- The part closes the top of a stacker's moving mast and carries the chain sheaves below it. It must come off, because the fork carriage is lowered in from above.
- Datum: the mast's centre, x across, y rearward.
- Rails: two upright channels, 110 mm deep, with backs at x = ±318. Each end face has four M6 threads, at 290 and 312 mm from centre and y = ±49.
- Fixed outer mast: flange tips at x = ±322, passed at every lift.
- Two sheave yokes are welded underneath, centred at x = ±222 and 60 mm wide. A pulley yoke of the same width sits at x = −150.
- Load: with a pallet off centre, one sheave yoke pulls down with 6.2 kN more than its cylinder lifts, and the other pushes up by as much.
- Yearly need: 300. Dry indoor air.

With a centred pallet, cylinder and chain nearly cancel at each yoke and the beam has little to do. The off-centre pallet sizes it. The couple of 6.2 kN at 444 mm comes out at the rails as 4.6 kN, and 79 mm further in, at the yoke, that is 0.36 kN m. A 15 mm plate 114 mm deep has 4.3 cm³, so it works at 84 MPa in S355.

It is one flat laser-cut plate, 636 mm long, flush with the rails' backs. That leaves 4 mm to the outer mast's flanges on each side. Eight 6.6 mm holes take M6 screws into the rails, so the mast opens with a hex key. They are drilled after cutting: they are less than half as wide as the plate is thick, and the outer ones leave 2.7 mm to its end, too little for a clean hole by laser.

Between the pulley yoke and the right-hand yoke I cut a 220 × 50 mm window, which saves about 1.2 kg of lifted mass. At its end the moment has dropped to 0.19 kN m, and the remaining 64 mm of plate sees 81 MPa. The yokes are welded on before coating.

The part in OpenSCAD (millimetres):

```openscad
// Top beam.

$fn = 96;

SIDES = [1, -1];
CLEAR_6 = 6.6;  // ISO 273 medium
MAST_X = 362;
OUTER = [120, 40, 12];  // channels: depth, flange, wall
INNER = [110, 40, 12];
RAIL_X = MAST_X - OUTER[1] - 4;
BEAM_T = 15;
BEAM_SCREWS = [for (x = [-6, -28], s = SIDES) [x, s * 49]];  // from the rail's back

eps = 0.1;

module rounded_rectangle(w, h, r) {
    offset(r = r)
        square([w - 2 * r, h - 2 * r], center = true);
}

module holes(spots, d) {
    for (p = spots)
        translate([p[0], p[1], -eps])
            cylinder(d = d, h = BEAM_T + 2 * eps);
}

module window(at, w, h, r) {
    translate([at[0], at[1], -eps])
        linear_extrude(height = BEAM_T + 2 * eps)
            rounded_rectangle(w, h, r);
}

module beam() {
    difference() {
        linear_extrude(height = BEAM_T)
            rounded_rectangle(2 * RAIL_X, INNER[0] + 4, 3);
        holes([for (s = SIDES, p = BEAM_SCREWS) [s * (RAIL_X + p[0]), p[1]]], CLEAR_6);
        window([10, 0], 220, 50, 24);
    }
}

beam();
```
